A stereo camera, 128 x 22 x 16 mm with round ends, looks level ahead from under the nose of an orchard robot and needs a weatherproof cover that also carries it, 200 a year. It hangs on a flat underside that falls 19 degrees to the rear. That surface's front edge is rounded, so all places count from a line on its plane, 8 mm ahead of the upright face above it: the camera's face stands 41.5 mm back and its middle 34 mm down, tapping screws of 4.2 mm come through 88 mm down the slope and 88 mm to each side, a 14 mm hole for the lead lies 92 mm down on the middle, and a bumper begins 119 mm down. Branches strike it, and it stands in sun and rain.

The cover needs hidden screw bosses and a stiff seat for the camera, which a formed sheet can't give, so I mould it in ASA, a plastic that stands sunlight. With only 200 a year the tool must stay simple and open straight off the mounting surface.

The front face leans 19 degrees from that direction and releases by itself. The sides get 1.4 degrees of draft and the rear end 2. An opening in the face would need a slide, so the 128.2 x 22.2 mm window is routed afterwards. The camera is glued into it all round, with 0.1 mm of play on each side, and the glue closes the gap.

The wall is 2.5 mm. Inside corners have a radius of at least 1.5 mm, and the bosses' roots 0.8 mm, so that knocks don't start cracks. The two bosses are cored 3.5 mm for the screws and stand outboard of the camera's ends.

Outside it is 232 mm wide, with lower corners of 18 mm radius that let twigs slide off. It ends 112 mm down the slope, clear of the bumper.

Rain that runs along the underside gets in at the unsealed rim. Without a drain it would stand about 18 mm deep, 9 mm up the camera, so the cover has two 6 mm holes through its floor, 50 mm to each side of the middle and 47 mm behind the front face, drilled when the window is routed; the camera itself is sealed, so that is enough.

CAD program (CadQuery, mm):

```python
"""Camera housing, drawn upside down in the axes of the chin, the robot's sloping underside.

The origin is the middle of the line from which the brief counts; x runs to the robot's right, y down the slope, z downward out of the surface.
"""

from math import cos, hypot, radians, sin, tan
import cadquery as cq

SIDES = (1, -1)  # the robot's right, left
MOULDED = 2.5
CORNER_R = 1.5
BOSS_R = 0.8
COWL_Z = 706
NOSE_Y = -938
NOSE_HALF = 92
SLOPE = 19
DRAFT = 2
CHIN = cq.Plane((0, NOSE_Y, COWL_Z - NOSE_HALF), (-1, 0, 0), (0, -sin(radians(SLOPE)), -cos(radians(SLOPE))))
TO_CHIN = cq.Location(CHIN).inverse
CAMERA_Y, CAMERA_Z, CAMERA_BODY, CAMERA = -897, 580, (232, 44, 112), (128, 22, 16)  # the housing ends 112 down the chin
CAMERA_SCREWS = [(s * 88, 88) for s in SIDES]
DRAIN_D, DRAINS = 6, [(s * 50, 47) for s in SIDES]  # from the middle, behind the front face


def boss_roots(solid, places):
    """The edges at which the screw bosses at those places meet their wall."""

    def around(e, x, y):
        return hypot(e.Center().x - x, e.Center().y - y) < 1 and e.Length() > 20

    return solid.edges().filter(lambda e: e.BoundingBox().zmin > 1 and any(around(e, *place) for place in places))


def screw_boss(solid, x, y, top):
    """A moulded boss for a 4.2 tapping screw, from z = 0 up into a wall whose outside lies at top."""
    taper, hole = tan(radians(0.7)), top - MOULDED
    foot = cq.Vector(x, y, 0)
    boss = cq.Solid.makeCone(3.9, 3.9 + top * taper, top - MOULDED + 1.5, foot)
    return solid.union(boss).cut(cq.Solid.makeCone(1.75, 1.75 - hole * taper, hole, foot))


def camera_form(inset):
    """The camera housing's solid form, in the chin's axes."""
    wide, high, rear = CAMERA_BODY
    x, low = wide / 2 - inset, CAMERA_Z - high / 2 + inset
    behind = cq.Plane(
        CHIN.toWorldCoords((0, rear - inset, 0)), (1, 0, 0), CHIN.yDir + CHIN.zDir * tan(radians(DRAFT))
    )
    form = (
        cq.Workplane("XZ", origin=(0, CAMERA_Y + inset, 0))
        .polyline([(-x - 1, low + 70), (-x + 0.8, low), (x - 0.8, low), (x + 1, low + 70)])
        .close()
        .extrude(-100)
        .edges("|Y")
        .edges("<Z")
        .fillet(18 - inset)
        .faces("<Y")
        .edges("not >Z")
        .fillet(5 - inset)
        .cut(cq.Workplane(behind).rect(600, 600).extrude(200))
    )
    if inset:
        form = form.faces(">Y").edges("not >Z").fillet(CORNER_R)
    form = form.cut(cq.Workplane(CHIN).rect(600, 600).extrude(-200))
    return cq.Workplane(obj=form.val().moved(TO_CHIN))


CAMERA_FACE = TO_CHIN * cq.Location(cq.Plane((0, CAMERA_Y, CAMERA_Z), (1, 0, 0), (0, -1, 0)))
CAMERA_FLOOR = CAMERA_FACE * cq.Location((0, -CAMERA_BODY[1] / 2, 0), (1, 0, 0), 90)

part = camera_form(0).cut(camera_form(MOULDED))
window = cq.Workplane(cq.Plane(CAMERA_FACE)).slot2D(*(size + 0.2 for size in CAMERA[:2])).extrude(-MOULDED)
part = part.cut(window)
for x, y in CAMERA_SCREWS:
    top = (CHIN.toWorldCoords((x, y, 0)).z - CAMERA_Z + CAMERA_BODY[1] / 2) / cos(radians(SLOPE)) + 0.2
    part = screw_boss(part, x, y, top)
part = part.intersect(camera_form(0))
part = boss_roots(part, CAMERA_SCREWS).fillet(BOSS_R)

# drilled square through the floor
drains = (
    cq.Workplane(cq.Plane(CAMERA_FLOOR))
    .pushPoints([(x, -behind) for x, behind in DRAINS])
    .circle(DRAIN_D / 2)
    .extrude(2 * MOULDED, both=True)
)

result = part.cut(drains)
```
